A dispensing head holds its cartridge in an upright round tube, which must stand off the flat plate behind it so that the large nuts at the tube's ends can turn. We need the piece that fills the gap, 300 a year.

From the tube's axis, a flat on the tube lies at 32 mm and the plate's face at 42 mm. The flat is 28 mm wide and 132 mm long. Four M5 screws pass from the plate into the tube; measured from the lower end of the flat, they stand at 16, 49, 82 and 115 mm. The tube and all it carries weigh up to 68 N, acting on the tube's axis. The tube must stay parallel to the plate, as the dispensing tip hangs from it.

The gap is 42 - 32 = 10 mm, so a flat bar of 6061-T6 with that thickness fits without milling its faces. It is sawn to 130 mm, drilled and anodised.

The length nearly fills the 132 mm flat, because a long contact keeps the tube parallel to the plate. One continuous bar also does this better than four loose sleeves, whose lengths would have to match. The width is 20 mm, inside the 28 mm flat, so the bar bears on the tube over its whole width. Only at the flat's two ends does the round tube stand proud, by 3 mm, and there the bar leaves 1 mm free.

Four 5.5 mm holes let the M5 screws through at 33 mm spacing. The weight tips the tube with 68 N x 42 mm = 2.9 N m. If the bar bears at its lower end, the top screw alone, 114 mm up, would hold that with about 25 N. The screws' clamping carries the weight itself by friction.

The model, in CadQuery:

```python
"""Holder spacer.

The origin is the middle of the bar's lower edge on the tube's side, 1 mm above the lower end of the tube's flat; y points to the plate, z up.
SPACER_Z and TUBE_SCREW_Z are heights above the bench with the head raised; only their differences count here.
"""

import cadquery as cq

CLEAR = {3: 3.4, 4: 4.5, 5: 5.5, 6: 6.6}
SPACER, SPACER_Z, TUBE_SCREW_Z = (20, 10, 130), 487, [502, 535, 568, 601]

w, t, h = SPACER
spacer = (
    cq.Workplane("XY")
    .box(w, t, h, centered=(True, False, False))
    .copyWorkplane(cq.Workplane("XZ"))
    .pushPoints([(0, z - SPACER_Z) for z in TUBE_SCREW_Z])
    .circle(CLEAR[5] / 2)
    .cutThruAll()
)

result = spacer
```
